- Closes the side of a robot's hand, where gears run in grease, and comes off for inspection.
- Datum: the bend axis, which is square to the cover.
- The housing's milled face is rounded to 112 mm radius about the axis. It narrows downward to two corners of 16 mm radius, centred 187 mm below the axis and 92 mm to each side, and is milled off flat 200 mm below the axis.
- Openings in that face: a circle of 86 mm radius about the axis, and two slots from 41 to 83 mm out on each side, 40 to 150 mm below it.
- The iron round them can be tapped 12 mm deep.
- It must hold grease in and coolant splash out, and bear knocks from passing castings.
- Number: 400 a year.

A flat face needs only a flat lid. I laser cut it from 6 mm S355 and paint it; that thickness stands a knock and stays flat between its screws.

The outline follows the housing with a 110 mm radius at the top and sits 2 mm or more inside its edge, so a small misfit doesn't overhang and catch.

Eight M6 screws run round the rim, 95 to 120 mm apart, all outside the openings. That is close enough to press a bead of flange sealant, which replaces a cut gasket and its groove. Screws of 16 mm go 10 mm into the iron.

The holes are plain 6.6 mm clearance holes, cut with the outline, so the piece needs no machining.

The part in CadQuery (millimetres):

```python
"""Side cover."""

import math
import cadquery as cq

SIDES = (-1, 1)  # left, right


def polar(radius, angle, x=0, y=0):
    return x + radius * math.cos(math.radians(angle)), y + radius * math.sin(math.radians(angle))


CLEARANCE = {3: 3.4, 4: 4.5, 6: 6.6, 8: 9, 10: 11, 12: 13.5, 16: 17.5, 20: 22, 24: 25}  # ISO 273
SIDE_COVER_T = 6
SIDE_COVER = [(0, 0, 110), (-90, -181, 16), (90, -181, 16)]
SIDE_COVER_SPOTS = [(side * x, z) for side in SIDES for x, z in ((50, 86), (99, 0), (96, -95), (60, -184))]


def belt(discs):
    """The outline that a belt makes, run anticlockwise round discs (x, y, radius)."""
    spans = []
    for (x0, y0, r0), (x1, y1, r1) in zip(discs, [*discs[1:], discs[0]]):
        out = math.degrees(math.atan2(y1 - y0, x1 - x0) - math.acos((r0 - r1) / math.hypot(x1 - x0, y1 - y0)))
        spans.append((polar(r0, out, x0, y0), polar(r1, out, x1, y1), out))
    outline = cq.Workplane("XY").moveTo(*spans[-1][1])
    for (x, y, r), before, after in zip(discs, [spans[-1], *spans], spans):
        wrap = (after[2] - before[2]) % 360
        outline = outline.threePointArc(polar(r, before[2] + wrap / 2, x, y), after[0]).lineTo(*after[1])
    return outline.close()


cover = (
    belt(SIDE_COVER)
    .extrude(SIDE_COVER_T)
    .faces(">Z")
    .workplane(origin=(0, 0, 0))
    .pushPoints(SIDE_COVER_SPOTS)
    .hole(CLEARANCE[6])
)

result = cover
```
